- Left half of the housing round a drone's zoom camera, which tilts from 90 degrees down to 30 up. 60 a year.
- Datum: where the tilt axis (y, left) crosses the lens axis (x, forward).
- The right half meets it at y = 0 and has 1.75 mm holes for 2.2 mm tapping screws at x, z = −30, 19 and 26, −26.
- It grips half of the camera: a 26 mm square body from x = −32 to −16, a 22 mm round neck, and a 38 mm round lens from 24 to 46. A glass 44 mm across and 2 mm thick stands at x = 48.
- A fork carries it. The fork's inner face is at y = 45 and its crossbar 49 mm behind the tilt axis. An M4 screw along that axis clamps a bearing whose inner ring starts at y = 44.5.
- Load: the 120 g camera at 3 g. Dust, sun.

The half must hold camera, lens, glass and pivot in line with each other, so all their seats belong in one piece. I print it in PA12, then fill and paint the outside.

The outside is a rounded body about the lens axis, up to 37 mm in radius. Behind the tilt axis it stays within about 47 mm, so it passes the fork's crossbar throughout its travel. The wall is 1.6 mm. Inside, a rib 32 mm high holds the camera's body from behind, from the side and from above and below. A second, 2 mm thick and as high, stands 0.1 mm in front of the body, with a 22.4 mm bore for the neck, and a third holds the lens in part of a 38.1 mm bore. With a rear rib only 16 mm high and none in front of the body, the camera could slide 2 mm forward onto the glass, and its back could rise 2.2 mm or sink about 4 mm, until the lens jams in its rib, which would tip the view by about 2 degrees down or 3.4 up. A groove 2.2 mm wide traps the glass when the halves close, so it needs no frame of its own.

A round boss runs out to y = 44, 1 mm short of the fork. Its 5 mm hole takes a threaded M4 insert that stands 0.5 mm proud, so only the insert touches the bearing's inner ring. The two joining screws sit deep in 4.8 mm wells on 1.5 mm of plastic, which lets 6.5 mm screws reach 5 mm into the other half.

The part in build123d (millimetres):

```python
"""Left camera shell."""

import math
from types import SimpleNamespace as Sizes
from build123d import *

PLAY = 0.15  # a side, where printed or laser-cut pieces slide together
LEFT = 1
CLEAR = {2: 2.4, 2.2: 2.5, 2.5: 2.9, 3: 3.4, 4: 4.5}  # clearance holes
PILOT = 1.75  # for 2.2 mm thread-forming screws
FAR = 1500  # a cut that runs right through
AXIS_MOTOR = Sizes(d=35, high=18, stator=8, bore=13, bolts=26, count=3, thread=5)
YOKE_Y = 45
YOKE = Sizes(thick=10, high=18, bend=30, boss=36, floor=3, way=(6.5, 10))
CAMERA_OUTLINE = ((-46, 8), (-41, 20), (-28, 31), (0, 37), (28, 35), (46, 30), (52, 26))  # x, radius
CAMERA = Sizes(wall=1.6, window=44, glass=2, glass_x=48, bezel=45, screws=((-30, 19), (26, -26)))
ZOOM = Sizes(back=-32, waist=-16, bell=14, front=46, body=26, lens=38)


def polar(radius, degrees):
    return radius * math.cos(math.radians(degrees)), radius * math.sin(math.radians(degrees))


def circle_of(diameter, count, first=0):
    return [polar(diameter / 2, first + 360 * k / count) for k in range(count)]


def cuboid(xs=(-FAR, FAR), ys=(-FAR, FAR), zs=(-FAR, FAR)):
    """A box between limits; a single number is a width about the middle."""
    spans = [sorted(s) if isinstance(s, tuple) else (-s / 2, s / 2) for s in (xs, ys, zs)]
    return Solid.make_box(*(b - a for a, b in spans), Plane(tuple(a for a, _ in spans)))


def cylinder(d, start, end):
    way = Vector(end) - Vector(start)
    return Solid.make_cylinder(d / 2, way.length, Plane(start, z_dir=way))


def pocket(*spans, **named):
    add(cuboid(*spans, **named), mode=Mode.SUBTRACT)


def trim(*spans, **named):
    add(cuboid(*spans, **named), mode=Mode.INTERSECT)


def boss(d, start, end):
    add(cylinder(d, start, end))


def bore(d, start, end, lead_in=0):
    add(cylinder(d, start, end), mode=Mode.SUBTRACT)
    if lead_in:
        add(Solid.make_cone(d / 2 + lead_in, d / 2, lead_in, Plane(start, z_dir=Vector(end) - Vector(start))), mode=Mode.SUBTRACT)


def point(place, *at):
    return tuple((place * Pos(*at)).position)


def facing(at, z_dir, x_dir=None):
    return Plane(at, x_dir=x_dir, z_dir=z_dir).location


AXIS_BOLTS = circle_of(AXIS_MOTOR.bolts, AXIS_MOTOR.count, 60)
TILT_MOTOR = facing((0, AXIS_MOTOR.high - YOKE_Y, 0), (0, -1, 0), (-1, 0, 0))


def camera_form(inset):
    (back, heel), *middle, (front, lip) = CAMERA_OUTLINE
    points = [(back + inset, heel - inset / 2), *((x * (1 - inset / 46), r - inset) for x, r in middle), (front - 4 * inset, lip + 1.6 * inset)]
    with BuildPart() as form:
        with BuildSketch():
            with BuildLine():
                Spline(*(points[:-2] + points[-1:] if inset else points))
                Polyline(points[-1], (points[-1][0], 0), (points[0][0], 0), points[0])
            make_face()
        revolve(axis=Axis.X)
    return Rot(90, 0, 0) * form.part


side = LEFT

seat = AXIS_MOTOR.high - YOKE_Y
solid = [cylinder(AXIS_MOTOR.d + 5, (0, seat + YOKE.floor, 0), (0, -FAR, 0)), cylinder(12, (0, 30, 0), (0, FAR, 0)),
         *(cylinder(7.5, (x, -9, z), (x, FAR, z)) for x, z in CAMERA.screws), *(cuboid((x - 1, x + 1), 18, (z, 2 * z)) for x, z in CAMERA.screws),
         cuboid((ZOOM.back - 2, ZOOM.back + 3), zs=32), cuboid((ZOOM.waist + 0.1, ZOOM.waist + 2.1), zs=32),  # behind and in front of the camera's body
         cuboid((ZOOM.front - 10, ZOOM.front - 8), zs=24)]
with BuildPart() as shell:
    add(camera_form(0))
    add((camera_form(0) & cuboid((CAMERA.bezel, CAMERA.bezel + 0.8))) - cylinder(2 * CAMERA_OUTLINE[-2][1] - 0.6, (0, 0, 0), (FAR, 0, 0)),
        mode=Mode.SUBTRACT)  # seam of the lens bezel
    boss(AXIS_MOTOR.d + 5, (0, -36, 0), (0, 36, 0))
    boss(AXIS_MOTOR.d, (0, 0, 0), (0, YOKE_Y - 1, 0))
    add(camera_form(CAMERA.wall) - solid, mode=Mode.SUBTRACT)
    trim(ys=(0, side * FAR))
    bore(CAMERA.window - 3, (ZOOM.front - 2, 0, 0), (FAR, 0, 0))
    bore(CAMERA.window + 2 * PLAY, (CAMERA.glass_x - 0.1, 0, 0), (CAMERA.glass_x + CAMERA.glass + 0.1, 0, 0))
    bore(ZOOM.lens + 0.1, (ZOOM.bell + 8, 0, 0), (ZOOM.front, 0, 0))
    pocket((ZOOM.back - 0.05, ZOOM.waist), ZOOM.body + 0.1, ZOOM.body + 0.1)
    bore(ZOOM.body - 4 + 0.4, (ZOOM.waist, 0, 0), (ZOOM.bell, 0, 0))  # way for the neck, 4 mm slimmer than the body
    if side == LEFT:
        bore(5, (0, YOKE_Y, 0), (0, YOKE_Y - 8.5, 0))
        for x, z in CAMERA.screws:
            bore(CLEAR[2.2], (x, 0, z), (x, FAR, z))
            bore(4.8, (x, 1.5, z), (x, FAR, z))
    else:
        bore(AXIS_MOTOR.d + 1.6, (0, seat, 0), (0, -FAR, 0))
        bore(AXIS_MOTOR.bore + 3, (0, seat, 0), (0, seat + YOKE.floor, 0))
        pocket((-AXIS_MOTOR.d / 2 - 3, -AXIS_MOTOR.bore / 2), (seat, seat + YOKE.floor), 9)  # way to the tilt motor's pads
        for at in AXIS_BOLTS:
            bore(CLEAR[2.5], point(TILT_MOTOR, *at, 0), point(TILT_MOTOR, *at, -YOKE.floor))
        for x, z in CAMERA.screws:
            bore(PILOT, (x, 0, z), (x, -7, z))

result = shell.part
```
